Oil leaves a slope mower's tank through this connection and goes straight to its gear pumps, 76 litres a minute at a speed that should stay below 1.2 m/s so the pumps don't starve. It passes through the tank's 3 mm rear wall, square to it; counting from the wall's outer face, the pump's inlet ends 162 mm away on the same axis, and a hose of about 42 mm bore links the two while the engine shakes on rubber mounts. Sixty a year are needed.

The flow sets the bore. Standard 42.4 × 2 mm steel tube has a 38.4 mm bore, which gives 76 litres a minute through 1,158 mm², or 1.1 m/s. Its outside also fits the hose, so there is nothing to machine: the part is a 55 mm length of S235 tube, sawn square and welded into the tank wall.

Of that length, 45 mm stands outside. That gives the hose and its clamp a good grip and leaves 117 mm of free hose to the pump's inlet, enough to flex as the engine moves. The remaining 10 mm goes through the wall and ends 7 mm inside, so the weld has tube on both sides of the sheet. I keep the outside plain. The line sees slight suction at most while the pumps run, and a few hundredths of a bar from the oil above it when they stand, so a clamp holds without a bead.

CAD program (FreeCAD, mm):

```python
"""Suction stub. z = 0 is its end inside the tank, and z points out toward the pump; the wall's outer face is at z = 10."""

import FreeCAD as App
import Part
from FreeCAD import Vector

STUB_OUT = 45
STUB_IN = 10
STUBS = {"Suction stub": (42.4, 2), "Hose stub": (26.9, 2)}  # 76 litres a minute to the gear pumps at 1.1 m/s; 18 to the charge pump at 0.7


def make_ring(bore, outside, length):
    return Part.makeCylinder(outside / 2, length).cut(Part.makeCylinder(bore / 2, length))


kind = "Suction stub"

d, wall = STUBS[kind]

result = make_ring(d - 2 * wall, d, STUB_IN + STUB_OUT)
Part.show(result)
```
